A 30 mm motor is screwed to its gearbox by this end shield, which also holds the front bearing and closes the housing tube; 300,000 are needed a year. From the mounting face inward: a 10 mm locating hole takes a boss 2.5 mm high in front, M2.5 screws enter 4.5 mm on a 22 mm circle at 0, 45, 135, 180, 225 and 315°, M2 screws enter 3.5 mm on a 15.5 mm circle at 90 and 270°, a 7 mm ball-shaped bush, 5 mm long, for the 3 mm shaft that leaves through the boss, is centred at 0.8 mm, a 9.9 mm felt lies from 1.6 to 2.8 mm with an 11.1 mm spring disc on it, the tube (27 mm bore, dovetail notches 5.4 mm wide and 3 mm deep at 90 and 270°) starts at 3 mm, the winding at 6.4 mm inside a radius of 8.4 mm, and two magnets at 9 mm with a 50° gap at 0°. The bush passes on 23 N sideways and 5 N forward.

Blind screw holes, a ball seat and a magnet stop in one piece call for a casting. Zinc from a hot-chamber machine fills the 1.6 mm plate and takes staking.

The M2.5 holes are 5 mm deep, in posts with 1 mm floors. These end at 6.0 mm, 0.4 mm short of the winding. The M2 holes are 4 mm deep.

The boss has a 0.3 mm fillet at its foot. On a sharp-edged locating hole the shield would stand up to 0.3 mm off the gearbox, so the fillet lies below the mounting face, in a groove 0.7 mm wide and 0.4 mm deep round the boss. This leaves 1.2 mm of metal in front of the felt.

The ball seat lies on the outer side of the bush, so forward thrust goes into the casting. The hub's rim is staked over the spring disc in four places.

The spigot ends 0.25 mm before the magnets and never clamps them. Six ribs stand 0.04 mm over the bore's radius, and the tube shaves them to a fit without play. A 3 mm key enters the gap between the magnets and locates them.

At 90 and 270°, ears enter the tube's notches. A groove in the flange, 4.6 mm wide, lets the punch reach them from the front.

CAD program (build123d, mm):

```python
"""Front shield, drawn as staked in the motor; staked = False gives the casting."""

import math
from build123d import *

BODY_R, BODY_L = 15, 50
DRAFT, FIT_DRAFT, CORE_DRAFT = 1, 0.6, 2
TIGHT = 0.02  # a staked or sprung face presses so far into its mate
TUBE_AT = 3
TUBE_T = 1.5
BORE_R = BODY_R - TUBE_T
NOTCH_W = 5.4
NOTCH_DEPTH = 3
NOTCH_FLARE = 0.6
PLATE_T = 1.6
BOSS_R, BOSS_H, BOSS_CHAMFER, BOSS_HOLE_R = 5, 2.5, 0.5, 2.2  # pilot of 10
FOOT_W, FOOT_DEPTH = 0.7, 0.4  # groove round the boss, which keeps the fillet at its foot clear of a sharp-edged hole
SPIGOT_R, SPIGOT_IN_R, SPIGOT_LEAD = BORE_R - 0.02, 12, 0.4
CRUSH_RIBS, CRUSH_R, CRUSH_ANGLE, CRUSH_L = 6, BORE_R + 0.04, 3, 2  # the tube shaves them, and so grips the spigot without play
EAR_T, EAR_L, EAR_R = 1.1, 2.5, 14.8
KEY_L, KEY_T = 3, 1.05  # stands between the magnets
HUB_R, HUB_H = 6.8, 3.4
STAKES, STAKE_W, STAKE_OVER, STAKE_T = 4, 1.4, 0.4, 0.3  # hub metal pushed over the bearing spring
FRONT_EDGE = 1
MOUNT_R, MOUNT_ANGLES = 11, (0, 45, 135, 180, 225, 315)  # PCD 22
MOUNT_D, MOUNT_SINK = 2.35, 3.3  # for M2.5 thread-forming screws, driven 4.5 deep at most
INNER_R, INNER_ANGLES = 7.75, (90, 270)  # holes 15.5 apart
INNER_D, INNER_SINK = 1.9, 2.9  # for M2 thread-forming screws, driven 3.5 deep at most
MOUNT_DEPTH, INNER_DEPTH = 5, 4  # blind, so that no screw reaches the winding
POST_R, POST_FLOOR = 2.5, 1  # behind each hole
GROOVE_W, GROOVE_FLOOR, GROOVE_END = 4.6, 11.4, 12.8  # way for the staking punch
FIELD_R0, FIELD_R1, FIELD_ANGLE, FIELD_DEPTH = 6.4, 9, 120, 0.2  # sunk field of the maker's mark
MAGNET_AT = 9
MAGNET_ANGLE = 130
MAGNET_PLAY = 0.25  # at each end, so that the shields never clamp the ferrite
GAP_ANGLE = 180 - MAGNET_ANGLE
BALL_R, BEARING_L, BEARING_AT = 3.5, 5, 0.8  # ball 7 h9 in a seat 7 H10
SEAT_FLOOR = BEARING_AT - BEARING_L / 2 - 0.1
FELT_T = 1.2
FELT_R = 4.95
CLIP_AT = PLATE_T + FELT_T
CLIP_T = 0.1
CLIP_R = 5.55
UP = (Align.CENTER, Align.CENTER, Align.MIN)
HALF_TURNS = (Rot(0, 0, 0), Rot(0, 0, 180))


def lean(length, angle=DRAFT):
    return length * math.tan(math.radians(angle))


def polar(r, angle):
    return r * math.cos(math.radians(angle)), r * math.sin(math.radians(angle))


def both_sides(half):
    """An outline that is symmetric about its second axis, from the corners of one half."""
    return [*half, *((-c[0], *c[1:]) for c in reversed(half) if c[0])]


def outline(corners, plane=Plane.XY):
    """A sketch through corners (u, v) or (u, v, radius)."""
    with BuildSketch() as sketch:
        Polygon(*[c[:2] for c in corners], align=None)
        for u, v, radius in (c for c in corners if len(c) == 3):
            fillet(sketch.vertices().sort_by_distance((u, v, 0))[0], radius)
    return plane * sketch.sketch


def sector(r0, r1, angle):
    """A piece of a ring, centred on +x."""
    with BuildSketch() as sketch:
        Circle(r1)
        Circle(r0, mode=Mode.SUBTRACT)
        Polygon((0, 0), polar(2 * r1, -angle / 2), (2 * r1, 0), polar(2 * r1, angle / 2), align=None, mode=Mode.INTERSECT)
    return sketch.sketch


def level(y):
    """The plane at y, with x and z as its axes."""
    return Plane.XZ.offset(-y)


def radial(corners, r0, r1):
    """A patch of a ring round +y with radial walls; its corners are (arc length on the body, z)."""
    low = r0 * math.cos(max(abs(c[0]) for c in corners) / BODY_R) - 0.1
    with BuildPart() as patch:
        loft([outline([(y * math.tan(s / BODY_R), *rest) for s, *rest in corners], level(y)) for y in (low, r1 + 0.1)], ruled=True)
        Cylinder(r1, 3 * BODY_L, mode=Mode.INTERSECT)
        Cylinder(r0, 3 * BODY_L, mode=Mode.SUBTRACT)
    return patch.part


def bearing_room():
    """Shaft hole, ball seat, felt chamber and the ledge of the bearing spring."""
    relief = 2.7
    with BuildPart() as room:
        with BuildSketch(Plane.XZ):
            with BuildLine():
                seat = RadiusArc((relief, BEARING_AT - math.sqrt(BALL_R**2 - relief**2)), (BALL_R, BEARING_AT), -BALL_R)
                Polyline(seat @ 1, (BALL_R + 0.2, PLATE_T), (FELT_R + 0.05, PLATE_T), (FELT_R + 0.1, CLIP_AT), (CLIP_R + 0.05, CLIP_AT), (CLIP_R + 0.05, HUB_H - 0.3),
                         (CLIP_R + 0.3, HUB_H + 0.075), (0, HUB_H + 0.075), (0, -BOSS_H), (BOSS_HOLE_R + 0.1, -BOSS_H), (BOSS_HOLE_R, SEAT_FLOOR), (relief - 0.1, SEAT_FLOOR), seat @ 0)
            make_face()
        revolve(axis=Axis.Z)
    return room.part


def boss_corners():
    return [(0, -BOSS_H), (BOSS_R - BOSS_CHAMFER, -BOSS_H), (BOSS_R, BOSS_CHAMFER - BOSS_H), (BOSS_R, FOOT_DEPTH, 0.3),
            (BOSS_R + FOOT_W - 0.1, FOOT_DEPTH, 0.2), (BOSS_R + FOOT_W, 0)]


def spigot_corners(root, end):
    r = SPIGOT_R - lean(end - root)
    return [(BODY_R, root), (SPIGOT_R, root), (r, end - SPIGOT_LEAD), (r - SPIGOT_LEAD / 2, end), (SPIGOT_IN_R, end)]


def crush_ribs(root):
    inner, full = SPIGOT_R - 0.3, root + CRUSH_L
    with BuildPart() as rib:
        revolve(outline([(inner, root - 0.1), (CRUSH_R, root - 0.1), (CRUSH_R, full - 0.8), (SPIGOT_R - 0.1, full + 0.4), (inner, full + 0.4)], Plane.XZ), axis=Axis.Z, revolution_arc=CRUSH_ANGLE)
    return [Rot(0, 0, 360 * k / CRUSH_RIBS - CRUSH_ANGLE / 2) * rib.part for k in range(CRUSH_RIBS)]


def lug(root, staked):
    """Two ears with a ramp between them. Staking spreads the ears hard against the flanks of the tube's dovetail notch, which draws the shield onto the rim."""
    outer = NOTCH_W / 2 + (TIGHT if staked else -0.02)
    spread = NOTCH_FLARE * EAR_L / NOTCH_DEPTH if staked else -0.05
    inner_spread = spread if staked else -0.1
    with BuildPart() as part:
        for side in (1, -1):
            ear = [(outer - EAR_T, root), (outer, root), (outer + spread, root + EAR_L), (outer - EAR_T + inner_spread, root + EAR_L)]
            add(radial([(side * s, z) for s, z in ear], BORE_R - 0.6, EAR_R))
        end = root + NOTCH_DEPTH - 0.05
        extrude(outline([(BORE_R - 0.8, root), (BORE_R - 0.3, root), (EAR_R - 0.2, root + EAR_L - 0.1), (EAR_R - 0.2, end), (BORE_R - 0.8, end)], Plane.YZ), amount=NOTCH_W / 2 - 0.75, both=True)
    return part.part


def magnet_key(root):
    half = BODY_R * math.radians(GAP_ANGLE / 2) - 0.02
    inner, foot, tip, slope = SPIGOT_IN_R + 0.05, root - 0.5, root + KEY_L, lean(KEY_L, CORE_DRAFT)
    with BuildPart() as key:
        revolve(outline([(inner, foot), (inner + KEY_T, foot), (inner + KEY_T - slope, tip), (inner + slope, tip)], Plane.XZ), axis=Axis.Z)
        add(radial(both_sides([(half, foot - 1), (half, tip - 0.6), (half - 0.9, tip + 0.3)]), inner - 1, BORE_R), mode=Mode.INTERSECT)
    return key.part


def stake_hub(shield):
    """The hub's rim, pushed over the bearing spring in four places."""
    top = CLIP_AT + CLIP_T + STAKE_T
    with BuildPart() as part:
        add(shield)
        with PolarLocations(CLIP_R + 0.05, STAKES, start_angle=45):
            with Locations((0, 0, top)):
                Box(2 * STAKE_OVER, STAKE_W, STAKE_T, align=(Align.CENTER, Align.CENTER, Align.MAX))
                Box(2 * STAKE_OVER + 0.2, STAKE_W, HUB_H - top, align=UP, mode=Mode.SUBTRACT)
    return part.part


def screw_hole(d, sink, depth):
    with BuildPart() as hole:
        cone = (sink - d) / 2
        revolve(outline([(0, 0), (sink / 2, 0), (d / 2, cone), (d / 2 - lean(depth - cone, FIT_DRAFT), depth), (0, depth)], Plane.XZ), axis=Axis.Z)
    return hole.part


def mount_post():
    top = MOUNT_DEPTH + POST_FLOOR
    with BuildPart() as post:
        revolve(outline([(0, PLATE_T - 0.2), (POST_R + 0.6, PLATE_T - 0.2), (POST_R, PLATE_T + 0.4, 0.8), (POST_R - lean(top - PLATE_T, CORE_DRAFT), top, 0.4), (0, top)], Plane.XZ), axis=Axis.Z)
    return post.part


def inner_post():
    """Behind an inner screw hole and the floor of the groove next to it."""
    def corners(g):
        side, back, wide = POST_R - 0.4 - g, GROOVE_FLOOR - 1.3 + g, GROOVE_W / 2 + 1.3 - g
        return both_sides([(side, HUB_R - 0.85 + g, 1.5), (side, back, 0.6), (wide, back, 0.6), (wide, SPIGOT_IN_R + 0.5)])

    top = INNER_DEPTH + POST_FLOOR
    with BuildPart() as post:
        steps = ((PLATE_T - 0.1, -0.45), (PLATE_T + 0.35, 0), (top, lean(top - PLATE_T, CORE_DRAFT)))
        loft([outline(corners(g), Plane.XY.offset(z)) for z, g in steps], ruled=True)
    return post.part


def punch_groove():
    with BuildPart() as groove:
        ends = ((0, GROOVE_FLOOR), (TUBE_AT, GROOVE_END))
        loft([outline(both_sides([(GROOVE_W / 2 - lean(z), y), (GROOVE_W / 2 - lean(z), BODY_R + 1)]), Plane.XY.offset(z)) for z, y in ends], ruled=True)
    return groove.part


staked = True

end = MAGNET_AT - MAGNET_PLAY
with BuildPart() as shield:
    skin = [*boss_corners(), (BODY_R - lean(TUBE_AT), 0, FRONT_EDGE), *spigot_corners(TUBE_AT, end)]
    inside = [(SPIGOT_IN_R - lean(end - PLATE_T, CORE_DRAFT), PLATE_T, 0.5), (HUB_R + 0.1, PLATE_T, 0.5), (HUB_R, HUB_H), (0, HUB_H)]
    revolve(outline(skin + inside, Plane.XZ), axis=Axis.Z)
    add(crush_ribs(TUBE_AT))
    # Posts behind the screw holes, tied to the rim
    with Locations(*[polar(MOUNT_R - 0.05, a) for a in MOUNT_ANGLES]):
        add(mount_post())
    with Locations(*HALF_TURNS):
        add(inner_post())
    add(bearing_room(), mode=Mode.SUBTRACT)
    with Locations(*[polar(MOUNT_R, a) for a in MOUNT_ANGLES]):
        add(screw_hole(MOUNT_D, MOUNT_SINK, MOUNT_DEPTH), mode=Mode.SUBTRACT)
    with Locations(*[polar(INNER_R, a) for a in INNER_ANGLES]):
        add(screw_hole(INNER_D, INNER_SINK, INNER_DEPTH), mode=Mode.SUBTRACT)
    extrude(sector(FIELD_R0, FIELD_R1, FIELD_ANGLE), amount=FIELD_DEPTH, dir=(0, 0, 1), mode=Mode.SUBTRACT)
    with Locations(*HALF_TURNS):
        add(punch_groove(), mode=Mode.SUBTRACT)
        add(lug(TUBE_AT, staked))
    add(magnet_key(end), rotation=(0, 0, -90))

result = stake_hub(shield.part) if staked else shield.part
```
